One of two interleaved copper poles inside a thin gripping film. Positions: along the film from its root, then across from its centre line.
- The film is 26 mm wide and 119.5 mm long. From 42 mm to the tip, three slits 0.2 mm wide divide it into four strips, 6.4 mm apart.
- The other pole has two 0.5 mm tracks in each strip, 1 mm either side of the strip's centre, from 39 to 113.5 mm. Its cross-bar fills 37.5 to 39 mm, out to 10.85 mm each side. Its lead runs to the root at −6 mm.
- The poles differ by 4 kV, lie in one plane, and need 0.5 mm between them, filled with hot melt.
- A spring contact with a 1 mm tip presses at 6.7 mm, +6 mm.
- The film bends over a 4 mm radius near 10 mm and must stay limp.
- Currents are microamps. 400 needed a year.

The other pole's cross-bar blocks the direct way to the strips, so this pole goes round it. A 1.5 mm lead runs from a 4 mm contact pad to 36 mm, turns to the film's edge and passes the bar's end as a 0.5 mm track.

From there it visits the strips in turn. Each has three 0.5 mm tracks, at the centre and 2 mm either side, joined across the tip at 114.5 mm. Short links at 39.5 mm lead to the next strip, ahead of the slits. Nothing crosses, so one layer is enough, and 0.5 mm is kept to the other pole throughout.

With this pole on both edges of every strip, the copper beside a slit is always at the same voltage on either side. It also stays 0.85 mm from the slit.

Foil of 15 µm carries microamps easily and adds little stiffness. Tracks this fine would tangle if cut loose, so the foil is bonded to its backing whole and laser cut there.

The part in CadQuery (millimetres):

```python
"""Outer electrode, in the bent shape that the film has when the gripper is open.

x points outward from the gripper's axis, y across the film and z up. The film's root, or tail, is at x = 19, z = 6.
The copper lies 0.035 to 0.05 above the gripping face.
"""

import math
import cadquery as cq


def way(angle):
    return cq.Vector(math.cos(math.radians(angle)), 0, math.sin(math.radians(angle)))


def walk(start, heading, steps, left=0.0):
    """Edges of a path of straights (length) and bends (radius, angle), or of its parallel so far to the left."""
    at, edges = start + way(heading + 90) * left, []
    for step in steps:
        if isinstance(step, tuple):
            radius, angle = math.copysign(step[0], step[1]) - left, step[1]
            centre = at + way(heading + 90) * radius
            edges.append(cq.Edge.makeThreePointArc(at, centre + way(heading - 90 + angle / 2) * radius, centre + way(heading - 90 + angle) * radius))
            heading += angle
        else:
            edges.append(cq.Edge.makeLine(at, at + way(heading) * step))
        at = edges[-1].endPoint()
    return edges


HOVER = 118  # up and down, enough for the outline to cut the film's whole height
FLOOR_R = 32
FLOOR_T = 6
EXIT_R = 4
TAIL_R = 19
TERMINALS, TERMINAL_D = [(25.7, -6), (25.7, 6)], 4
FILM_W = 26
FOIL_T = 0.015
COVER_T = 0.05
DROOP, NECK_L, BELLY, TIP_L = 49, 28, [(66, 12), 0.5, (66, 12), 0.5, (88, 12.5), 0.5, (88, 12.5)], 11.5  # the film's shape with the gripper open: bent along its length, flat across
FILM_START = cq.Vector(TAIL_R, 0, FLOOR_T)
FILM_PATH = [FLOOR_R - EXIT_R - TAIL_R, (EXIT_R, -DROOP), NECK_L, *BELLY, TIP_L]  # along the gripping face
FILM_LINE = cq.Wire.assembleEdges(walk(FILM_START, 0, FILM_PATH))
FILM_L = FILM_LINE.Length()
STRIPS = 4
STRIP_PITCH = 6.4
STRIP_TRACKS, TRACK_W, TRACK_PITCH, LEAD_W = 5, 0.5, 1, 1.5  # both edge tracks of every strip are the same pole
COMB_START = 39
COMB_END = FILM_L - 5


def band(start, heading, steps, right, left):
    """The outline between two parallels of a path."""
    one, other = walk(start, heading, steps, right), walk(start, heading, steps, left)
    root = cq.Edge.makeLine(other[0].startPoint(), one[0].startPoint())
    tip = cq.Edge.makeLine(one[-1].endPoint(), other[-1].endPoint())
    return cq.Wire.assembleEdges([*one, tip, *reversed(other), root])


def reach(length):
    """The radius at which the film is, so far from its tail."""
    return FILM_LINE.positionAt(length / FILM_L).x


def pole_outline(pole, along=reach):
    """Contact pad, lead and comb in one. Pole 0 has its bus at the root; pole 1 runs round the edge of every strip in turn."""
    strips = [[(strip - (STRIPS - 1) / 2) * STRIP_PITCH + (k - (STRIP_TRACKS - 1) / 2) * TRACK_PITCH for k in range(1 - pole, STRIP_TRACKS, 2)] for strip in range(STRIPS)]
    edges = [y for tracks in strips for y in (tracks[0] - TRACK_W / 2, tracks[-1] + TRACK_W / 2)]
    pad, lead, feed, root = TERMINALS[pole][0] - TAIL_R, TERMINALS[pole][1] - LEAD_W / 2, COMB_START - 2 * LEAD_W * pole, COMB_START + (TRACK_PITCH - TRACK_W) * pole
    runs = [(pad, feed, lead, lead + LEAD_W), (feed - LEAD_W, feed, lead if pole else edges[0], edges[-1])]
    runs += [(root, COMB_END - TRACK_PITCH * (1 - pole), y - TRACK_W / 2, y + TRACK_W / 2) for tracks in strips for y in tracks]
    if pole:
        runs += [(feed, root, edges[-1] - TRACK_W, edges[-1])]
        runs += [(COMB_END - TRACK_W, COMB_END, *span) for span in zip(edges[::2], edges[1::2])] + [(root, root + TRACK_W, *span) for span in zip(edges[1::2], edges[2::2])]
    sketch = cq.Sketch().push([(along(pad), TERMINALS[pole][1])]).circle(TERMINAL_D / 2).reset()
    for start, end, y0, y1 in runs:
        x0, x1 = along(start), along(end)
        sketch = sketch.push([((x0 + x1) / 2, (y0 + y1) / 2)]).rect(x1 - x0, y1 - y0).reset()
    return sketch.clean()


below = COVER_T - FOIL_T
above = COVER_T
plan = pole_outline(1)

foil = (
    cq.Workplane("XZ")
    .add(band(FILM_START, 0, FILM_PATH, below, above))
    .toPending()
    .extrude(FILM_W)
    .translate((0, FILM_W / 2, 0))
)
outline = cq.Workplane("XY", origin=(0, 0, -HOVER)).placeSketch(plan).extrude(2 * HOVER)

result = foil.intersect(outline)
```
